Design the worm for the two gearboxes in each arm of a robot. Each robot has four, so 8 a year.

Datum: the face of the servo's horn, with z along the worm.
- Horn: 24 mm diameter, four 3 mm holes on a radius of 8.5, 3 mm deep. The head of its own screw stands in the middle.
- Wheels: module 2, 14 mm wide, their middle at z = 27. They have 28 or 24 teeth, with the worm's axis 38 or 34 mm from theirs. One turn must move the wheel by one tooth, and the wheel must not drive the worm back.
- Two bearings 6900 (10 × 22 × 6) at z = 42 to 48 and 50.5 to 56.5, with a housing lip between their outer rings.
- The worm goes in from the servo's side, through a 25.4 mm tunnel, with the wheel already in place.

Motor torque is at most 1.07 N·m, and thrust 430 N in either direction. Greased, indoors.

Both centre distances leave a pitch diameter of 20 mm. A single start of module 2 has a lead of 6.28 mm, so the lead angle is 5.7°, low enough to lock in greased nylon. Sintered PA12 is quiet and cheap for eight a year.

Four turns give 25 mm of thread, 24 mm over the tips, which passes the tunnel. Its ends are chamfered down to the root. The 10 mm nose takes both bearings. A shoulder bears on the first, and the washer head of a screw in the nose bears on the second, so the lip takes thrust both ways.

The flange stops 0.6 mm short of the horn, so thrust never reaches the servo. Printed pegs would be too weak here: with play, two may carry everything, 63 N each, which bends a 2.7 mm peg to about 65 MPa against a yield of 42. Four 2.5 mm steel dowels drive instead. Their holes are drilled to 2.45 mm after printing, for a press fit.

The model, in build123d:

```python
"""Arm worm. z = 0 is the face of the horn. Two bearings on its nose take the thrust both ways; four steel pins take the servo's torque, and steady this end in the horn."""

import math
from collections import namedtuple
from build123d import *

X, Y, Z, O = Vector(1, 0, 0), Vector(0, 1, 0), Vector(0, 0, 1), Vector(0, 0, 0)
ADD = Mode.ADD
CUT = Mode.SUBTRACT
TIGHT = 0.04  # a bearing is a light push fit in its printed seat and on its printed hub, and can be pushed out again
LEAD_IN = 0.5
PILOT = {2.2: 1.8, 2.9: 2.3, 3.5: 2.8, 4.2: 3.3}  # thread-forming screws in nylon
Servo = namedtuple("Servo", "long wide ears ear pitch across hole up down axis boss horn horn_d peg_r peg_d screw")
LARGE = Servo(66, 30, 83, 4, 75, 17.8, 5.5, 15, 41, 16.5, 18, 23, 24, 8.5, 3, 4)
Bearing = namedtuple("Bearing", "bore outer wide")
B6806 = Bearing(30, 42, 7)
B6900 = Bearing(10, 22, 6)


def frame(origin=O, z=Z, x=None):
    return Plane(origin=origin, z_dir=z) if x is None else Plane(origin=origin, x_dir=x, z_dir=z)


def polar(r, degrees):
    return Vector(r * math.cos(math.radians(degrees)), r * math.sin(math.radians(degrees)), 0)


def both(v):
    return (-v, v)


def rounds(d, way, span, spots=(O,), mode=ADD):
    """A cylinder at each spot; span is measured from the spot along way."""
    with Locations(*[frame(Vector(p) + way * (sum(span) / 2), way).location for p in spots]):
        Cylinder(d / 2, abs(span[1] - span[0]), mode=mode)


def holes(d, way, span, spots=(O,)):
    rounds(d, way, span, spots, CUT)


def turned(profile, way=Z, spots=(O,), mode=ADD):
    """A profile of (radius, height) revolved about way, at each spot."""
    with BuildPart() as form:
        with BuildSketch(Plane.XZ):
            Polygon(*profile, align=None)
        revolve(axis=Axis.Z)
    with Locations(*[frame(p, way).location for p in spots]):
        add(form.part, mode=mode)


def seat(d, way, span, spots=(O,)):
    """A bore from span[0] to its mouth at span[1], with a lead-in."""
    (a, b), r, c = span, d / 2, math.copysign(LEAD_IN, span[1] - span[0])
    turned([(0, a), (r, a), (r, b - c), (r + LEAD_IN, b), (0, b)], way, spots, CUT)


def stub(d, way, span, spots=(O,)):
    """A shaft from span[0] to its chamfered end at span[1]."""
    (a, b), r, c = span, d / 2, math.copysign(LEAD_IN, span[1] - span[0])
    turned([(0, a), (r, a), (r, b - c), (r - LEAD_IN, b), (0, b)], way, spots)


MODULE, WORM_PD, WORM_TURNS = 2, 20, 4
WORM_LEAD, WORM_TIP, WORM_ROOT = math.pi * MODULE, WORM_PD + 2 * MODULE, WORM_PD - 2.5 * MODULE
WORM_CREST = 1.6
WORM_SLOPE = math.tan(math.radians(20))
WORM_REACH = WORM_TURNS * WORM_LEAD / 2
WORM_NECK = 14
NOSE_SEAT, NOSE_LIP = 15, 2.5  # an arm worm's first bearing, from the wheel's middle; the housing's lip between its two bearings
NOSE_END = NOSE_SEAT + 2 * B6900.wide + NOSE_LIP
HORN_GAP = 0.6
DRIVE_PIN_L = 12
DRIVE_PIN_OUT = 2.8
DRIVE_PIN_HOLE = 2.45
DRIVE_PINS, WORM_FLANGE = [polar(LARGE.peg_r, a) for a in range(0, 360, 90)], 9  # the flange that holds them ends this far from the horn
Stage = namedtuple("Stage", "teeth half out to_worm to_servo mount bearing near floor far lid hexagon deep screw_r")
LIFT = Stage(28, 7, X, -Z, (Y,), 46, B6806, 20, 30.5, 8, 23, 22, 6, 7)


def helix(root, tip, lead, turns, crest, flank):
    """A right-hand trapezoidal thread from z = 0, where its crest faces +x."""
    a, b = 180 * crest / lead, 180 * (crest + 2 * flank) / lead
    with BuildSketch() as cut:
        with BuildLine():
            ThreePointArc(polar(tip / 2, -a), polar(tip / 2, 0), polar(tip / 2, a))
            ThreePointArc(polar(root / 2, b), polar(root / 2, 180), polar(root / 2, -b))
            for s in both(1):
                Spline(*[polar(tip / 2 + (root - tip) * k / 16, s * (a + (b - a) * k / 8)) for k in range(9)])
        make_face()
    turn = Solid.extrude_linear_with_rotation(cut.face(), (0, 0, 0), (0, 0, lead), 360)
    ends = turn.faces().filter_by(GeomType.PLANE).sort_by(Axis.Z)
    sides = [f for f in turn.faces() if f.geom_type != GeomType.PLANE]
    return Solid(Shell([ends[0], Pos(0, 0, lead * (turns - 1)) * ends[1], *(Pos(0, 0, lead * k) * f for k in range(turns) for f in sides)]))


def worm_middle(st):
    """From the horn's face to the wheel's middle."""
    return st.mount + LARGE.ear - LARGE.horn


def worm_thread(middle):
    """Both ends are chamfered down to the root, so that the thread has no feather edge."""
    long, r, c = 2 * WORM_REACH, WORM_ROOT / 2 + 0.2, (WORM_TIP - WORM_ROOT) / 2
    with BuildPart() as thread:
        add(helix(WORM_ROOT, WORM_TIP, WORM_LEAD, WORM_TURNS, WORM_CREST, 2.25 * MODULE * WORM_SLOPE))
        for way, z in ((Z, 0), (-Z, long)):
            turned([(r - 1, -1), (r + c, -1), (r + c, c)], way, [Z * z], CUT)
    with Locations((0, 0, middle - long / 2)):
        add(thread.part)


mid, r, rim = worm_middle(LIFT), WORM_NECK / 2, LARGE.horn_d / 2
with BuildPart() as worm:
    turned([(0, HORN_GAP), (rim, HORN_GAP), (rim, WORM_FLANGE), (r, mid - WORM_REACH), (0, mid - WORM_REACH)])
    worm_thread(mid)
    rounds(B6900.bore + 3, Z, (mid + WORM_REACH, mid + NOSE_SEAT))
    stub(B6900.bore + TIGHT, Z, (mid + NOSE_SEAT, mid + NOSE_END))
    seat(DRIVE_PIN_HOLE, Z, (DRIVE_PIN_L - DRIVE_PIN_OUT, HORN_GAP), DRIVE_PINS)
    holes(9, Z, (0, 4))  # clears the horn's own screw
    holes(PILOT[4.2], -Z, (0, 21), [Z * (mid + NOSE_END)])

result = worm.part
```
